This is the rear half of a toy robot's right forearm, a stepped cannon in see-through blue. The forearm does not move at the elbow.

All distances run down the forearm's axis from the elbow's corner; the axis lies in the joint plane.

- The front half has two bosses on the centre line, 25 and 71 mm down. They are 4.6 mm across with 1.85 mm pilot holes, and their tips are 6 and 3 mm forward of the joint.
- Each boss takes a 2.3 x 6 mm thread-forming screw with a 4.4 mm head.
- The upper arm's neck enters at 10.5 mm. It has a corner radius of 6.6 mm, with corners at 0, 90, 180 and 270 degrees and 12 either side of 0 and 180, from a plane 12 degrees off the joint. Its flange, 8.2 mm in radius, fills 13.2 to 15.6 mm. Round the neck the upper arm's end face slopes a little; 8 mm from the axis it lies 10.3 mm down.
- The outside may reach 27 mm from the axis and 100 mm down.
- A child pulls the muzzle with 90 N or pushes it sideways with 30 N.
- We make 200,000 robots a year.

The forearm must be clear and take a child's pull, which suits clear blue ABS, moulded and drawn straight back from the joint.

The barrel steps down from 18.2 mm radius to about 16 and then 13 mm, and the inside follows with about 1.5 mm of wall. An even wall matters here because sink marks show in a clear part. The muzzle is two crossed round-ended bars, hollow with 1.3 mm walls, and ends 89.6 mm down.

At the top the wall closes round the keyed neck with 0.08 mm of play. The flange behind it takes the 90 N, and the key stops the forearm turning. These two alone leave the forearm loose on the neck: 8 mm from the axis its top face lies 0.57 mm short of the upper arm's end face, enough to slide about 0.4 mm and rock about 2 degrees, nearly 3 mm at the muzzle. So the top face has a rib on each side of the neck, 8 mm from the axis and 0.7 mm high. With the wall down on the flange there is 0.65 mm of room for it, so each rib is crushed by about 0.05 mm as the halves close, and holds the wall against the flange.

Two tubes reach 1.2 mm over the front half's bosses and so line up the halves. Each has a 2.6 mm hole and a 5.1 mm well, where the screw's head clamps on a 1.3 mm floor. The screws go in from behind and leave the front clean.

CAD program (CadQuery, mm):

```python
"""Cannon back."""

import math
import cadquery as cq

BOTH = (-1, 1)
SEAM = (0.6, 0, 0.8)  # a round feature along y begins clear of the middle plane
THIN = 1.5  # the arms' walls
SKIN_DRAFT = math.tan(math.radians(2))
DRAFT = math.tan(math.radians(1))
RIB_DRAFT = math.tan(math.radians(0.6))
BLEND = 0.5
UPPER_DROOP = 18  # the upper arm's slope below level
ARM_BEND = 40  # the forearm's angle forward of hanging, with the shoulder upright
TOE_IN = 2.2
ELBOW_LEG = 10.5  # from the corner in which upper arm and forearm meet to the forearm
FOREARM_TOP = ((0, -ELBOW_LEG - 0.2), (10.2, -ELBOW_LEG - 0.45, 0.8), (11, -13.4), (16.4, -18.4, 9), (18, -28, 20), (18.2, -45, 20))
CANNON = (*FOREARM_TOP, (17.4, -52.2, 1), (15.9, -52.8), (15.7, -66.4, 0.8), (13.9, -67), (13.3, -74, 10), (12.4, -79, 0.8), (0, -79.8))
CANNON_ROOM = ((0, -12.7), (8.8, -13.1), (9.8, -14.4), (15, -19.2, 8), (16.5, -28, 20), (16.7, -45, 20), (16.1, -50.6), (14.4, -51.6),
               (14.2, -65), (12.4, -66), (11.8, -74, 10), (11.1, -77.5), (0, -78.2))
MUZZLE = ((4.9, 9.2, -89.6), (10.6, 4.8, -88.4))  # two crossed bars: half width, half depth, z of the end
SIDE_DISC = dict(at=(21.6, -34.2), r=9, cap_r=6.6, cap=0.5, root=9)
TOP_TAB = (2, -11.4, -16, 0.7)  # half width, z from and to, height
SMALL = dict(clear=2.6, boss=4.6, well=5.1, floor=1.3)
TUBE_WALL, SOCKET = 1.2, 1.2  # a back half's boss, and how far it reaches over the front half's
CANNON_SCREWS = ((0, -25, -6), (0, -71, -3))
ELBOW_KEY = 6.6  # the key's corner radius at the forearm
ELBOW_NECK = 2.65
KEY_PLAY = 0.08
TOP_RIBS = (8, 1.6, 3, -10.2)  # one each side of the neck, crushed on the upper arm's end face: x, width, length, z of the crest


def prism(x0, x1, z0, z1, y0, y1, draft=DRAFT):
    """A rectangle in x and z, drawn from y0 to y1 and narrowing on the way."""
    less = 2 * draft * (y1 - y0)
    return (
        cq.Workplane("ZX", origin=((x0 + x1) / 2, y0, (z0 + z1) / 2))
        .rect(z1 - z0, x1 - x0)
        .workplane(offset=y1 - y0)
        .rect(z1 - z0 - less, x1 - x0 - less)
        .loft(ruled=True)
    )


def rounded(points):
    """A polygon; a third number rounds that corner."""
    corners = [p[:2] for p in points]
    sketch = cq.Sketch().polygon([*corners, corners[0]])
    for x, y, radius in (p for p in points if len(p) == 3):
        sketch.reset().vertices(cq.selectors.NearestToPointSelector((x, y, 0))).fillet(radius)
    return sketch.reset()


def turned(profile, origin, radial, axis):
    """A profile of radius and height, turned about the axis."""
    normal = cq.Vector(radial).cross(cq.Vector(axis))
    return (
        cq.Workplane(cq.Plane(origin, radial, normal))
        .placeSketch(rounded(profile))
        .revolve(360, (0, 0), (0, 1))
    )


def side_disc(hand, off, at, r, cap_r, cap, root):
    """A stepped disc on a flank; with off below 0, its hollow."""
    if off:
        profile = ((0, -root + off), (r + off, -root + off), (r + off, off - 0.3, -off * BLEND), (0, off + 0.3))
    else:
        profile = ((0, -root), (r, -root), (r, -0.25, 0.8), (cap_r, 0), (cap_r - 0.2, cap * 0.7, cap * 0.45), (0, cap))
    return turned(profile, (hand * at[0], 0, at[1]), (0, -1, 0), (hand, 0, 0))


def tube(x, z, joint, far, screw):
    """The back half's boss: it reaches over the tip of the front half's."""
    r, long = screw["well"] / 2 + TUBE_WALL, far - joint + SOCKET
    return turned(((0, 0), (r, 0), (r + DRAFT * long, long), (0, long)), (x, joint - SOCKET, z), SEAM, (0, 1, 0))


def well(x, z, joint, far, screw):
    """What is cored out of that boss: the socket, the screw's hole and the well for its head."""
    socket, floor = screw["boss"] / 2 + 0.1, screw["floor"]
    profile = ((0, -SOCKET - 0.3), (socket + 0.3, -SOCKET - 0.3), (socket, -SOCKET + 0.3), (socket, 0), (screw["clear"] / 2, 0),
               (screw["clear"] / 2, floor), (screw["well"] / 2, floor), (screw["well"] / 2 + DRAFT * (far - joint), far - joint),
               (0, far - joint))
    return turned(profile, (x, joint, z), SEAM, (0, 1, 0))


def round_form(profile, off=0):
    return turned([(r and r + off, z, *edge) for r, z, *edge in profile], (0, 0, 0), (0, -1, 0), (0, 0, 1))


def muzzle(off=0):
    """Two crossed round-ended bars."""
    bars = []
    for wide, deep, end in MUZZLE:
        w, d = wide + off, deep + off
        lean = d * SKIN_DRAFT
        corner = min(w - lean, d) * 0.8
        face = rounded(((w, -0.5), (w - lean, d, corner), (lean - w, d, corner), (-w, -0.5)))
        tip = cq.Plane((0, 0, end - off), (1, 0, 0), (0, -SKIN_DRAFT, 1))
        bars.append(
            cq.Workplane("XY", origin=(0, 0, CANNON[-1][1] + 4 - off))
            .placeSketch(face)
            .extrude(-20)
            .intersect(cq.Workplane(tip).rect(60, 60).extrude(40))
        )
    return bars


def forearm_socket(grow=KEY_PLAY, past=0.5):
    """A polygon prism whose corners lie on the partings of both the plug and its socket."""
    droop, bend, toe = (math.radians(a) for a in (UPPER_DROOP, ARM_BEND, TOE_IN))
    # the upper arm's parting is rolled by this much about the forearm's axis
    roll = math.degrees(math.atan2(math.sin(droop) * math.sin(bend),
                                   math.cos(droop) * math.cos(toe) + math.sin(droop) * math.sin(toe) * math.cos(bend)))
    angles = sorted(a % 360 for k in (0, 180) for a in (k, k - roll, k - 2 * roll, k + 90 - roll))
    radius = ELBOW_KEY + grow
    return (
        cq.Workplane("XY", origin=(0, 0, -ELBOW_LEG + 0.5 + past))
        .polyline([(radius * math.cos(math.radians(a)), radius * math.sin(math.radians(a))) for a in angles])
        .close()
        .extrude(-(ELBOW_NECK + 0.7 + 2 * past))
    )


# the barrel with its side discs, the tab at its top and the muzzle
tab, z0, z1, high = TOP_TAB
half = round_form(CANNON).union(prism(-tab, tab, z1, z0, 8, 18).intersect(round_form(CANNON, high)))
for part in (*(side_disc(hand, 0, **SIDE_DISC) for hand in BOTH), *muzzle()):
    half = half.union(part)
half = half.cut(cq.Workplane("ZX").rect(700, 700).extrude(-100))

# the room inside and the socket for the elbow's key
hollows = (round_form(CANNON_ROOM), *muzzle(-1.3), *(side_disc(hand, -THIN, **SIDE_DISC) for hand in BOTH), forearm_socket())
for part in hollows:
    half = half.cut(part)

x, wide, long, crest = TOP_RIBS
for way in BOTH:
    half = half.union(prism(way * x - wide / 2, way * x + wide / 2, crest - 1.2, crest, 0, long, draft=RIB_DRAFT))

wall = round_form(CANNON_ROOM, THIN / 2)
for x, z, joint in CANNON_SCREWS:
    half = half.union(tube(x, z, joint, 20, SMALL).intersect(wall))
    half = half.cut(well(x, z, joint, 22, SMALL))

result = half
```
